The step counter rides on the stepper's left arm, and this is the lower half of its case. Origin: on the arm's top; x towards the machine's centre, y towards the heel. The arm spans x = -23 to 27, and a weld stands up from x = 27. The arm's end cap reaches y = -21.5. Vertical screws can pass the arm only between y = -9.5 and -5.5. Sensor wires rise through a 10 mm hole at (18.5, 17), and their plug needs 7.5 mm. The circuit board, 46 × 42 mm, has its underside at z = 8.4 and is clamped to the lid by four 2 mm screws from below, at x = ±19.5, y = -16 and 6. The lid meets you at z = 10 with a 1.5 mm lip. A battery tray 27.5 mm wide slides in from the heel side. Sweat and knocks are likely. 50,000 a year.

Posts, screw bosses, a doorway and a wire passage in one small tray call for a moulding, and ABS is tough and holds its size. The case is 52 × 48 mm with 2.2 mm walls and a 1.6 mm floor, and stays 1 mm clear of the weld.

Four posts carry the board at 8.4 mm. They are hollow from below, so the 2 mm screws' heads sink 6 mm into them and clear the arm. Two further bosses at y = -7.5 take screws that come up through the arm, in the only gap it offers. They end 0.5 mm below the board.

A spigot of 9.7 mm reaches 2.5 mm into the wire hole. It shields the wires from the steel edge, and its bore passes the plug. The heel side has a doorway 28.2 mm wide for the tray. A rebate inside the rim takes the lid's lip. At the front, a curved apron hangs down ahead of the arm's cap.

The model, in CadQuery:

```python
"""Counter base."""

import cadquery as cq
import math

DRAFT = 1
SIDES = (-1, 1)
CASE_X, CASE_Y, CASE_W, CASE_L = -2, -5.5, 52, 48  # stands clear of the lever plate's weld
CASE_WALL, CASE_FLOOR, CASE_LIP, WELL_H = 2.2, 1.6, 1.5, 6
CASE_SEAM = 10
CASE_TOP = 20.5
APRON_H, APRON_W, APRON_SAG = 6.5, 43, 7
LCD_Y = -5
STRIP_PITCH = 22
BOARD_Z = 8.4
BOARD_SCREWS = [(i * 19.5, LCD_Y + j * STRIP_PITCH / 2) for i in SIDES for j in SIDES]  # at the ends of the display's connectors
CASE_SCREWS = [(s * 14 - CASE_X, -13 - CASE_Y) for s in SIDES]  # up through the arm, between cap and sleeve
WIRE_HOLE = (18.5, 17)
WIRE_HOLE_D = 10
TRAY_W = 27.5


def case_outline(inset=0):
    return cq.Sketch().rect(CASE_W - 2 * inset, CASE_L - 2 * inset).vertices().fillet(1)


def seam_plane(y=0):
    """Workplane at the seam, facing down"""
    return cq.Workplane(cq.Plane(origin=(0, y, CASE_SEAM), xDir=(1, 0, 0), normal=(0, 0, -1)))


def cones(points, bottom_radius, top_radius, height, z=0):
    cone = cq.Solid.makeCone(bottom_radius, top_radius, height)
    return (
        cq.Workplane("XY", origin=(0, 0, z))
        .pushPoints(points)
        .eachpoint(lambda loc: cone.moved(loc), useLocalCoordinates=True)
    )


def screw_wells():
    """The sinks for the heads of the screws that clamp base, board and lid"""
    return cones(BOARD_SCREWS, 2.15, 2.05, WELL_H)


def tray_doorway():
    return (
        seam_plane(CASE_L / 2)
        .rect(TRAY_W + 0.7, 3 * CASE_WALL)
        .extrude(CASE_SEAM - CASE_FLOOR, taper=DRAFT)
    )


front = -CASE_L / 2 + CASE_SEAM * math.tan(math.radians(DRAFT))

body = seam_plane().placeSketch(case_outline()).extrude(CASE_SEAM + APRON_H + APRON_SAG, taper=DRAFT)

# leaves the apron that hangs in front of the arm
body = body.cut(
    cq.Workplane("YZ")
    .polyline([(front + 2, 0), (front + 1.7, -20), (CASE_L, -20), (CASE_L, 0)])
    .close()
    .extrude(CASE_W, both=True)
)
body = body.intersect(
    cq.Workplane("XZ")
    .moveTo(-APRON_W / 2, -APRON_H)
    .threePointArc((0, 0.1 - APRON_H - APRON_SAG), (APRON_W / 2, -APRON_H))
    .lineTo(CASE_W, -APRON_H)
    .lineTo(CASE_W, CASE_TOP)
    .lineTo(-CASE_W, CASE_TOP)
    .lineTo(-CASE_W, -APRON_H)
    .close()
    .extrude(CASE_L, both=True)
)

body = body.cut(
    seam_plane().placeSketch(case_outline(CASE_WALL)).extrude(CASE_SEAM - CASE_FLOOR, taper=DRAFT)
)
# rebate for the lid's lip
body = body.cut(
    seam_plane().placeSketch(case_outline(CASE_WALL / 2 - 0.1)).extrude(CASE_LIP + 0.2)
)
body = body.cut(tray_doorway())

# posts under the board
body = body.union(cones(BOARD_SCREWS, 3.2, 3.1, BOARD_Z - CASE_FLOOR, z=CASE_FLOOR))
body = body.cut(cq.Workplane("XY").pushPoints(BOARD_SCREWS).circle(1.15).extrude(CASE_SEAM))
body = body.cut(screw_wells())

body = body.union(cones(CASE_SCREWS, 3, 2.85, BOARD_Z - 0.5))
body = body.cut(cones(CASE_SCREWS, 1.1, 1.2, BOARD_Z))

# a spigot guards the wires in the arm's wall, and passes their plug
body = body.union(
    cq.Workplane("XY").moveTo(*WIRE_HOLE).circle(WIRE_HOLE_D / 2 - 0.15).extrude(-2.5)
)
body = body.cut(cones([WIRE_HOLE], 3.85, 3.75, 6, z=-3))

result = body
```
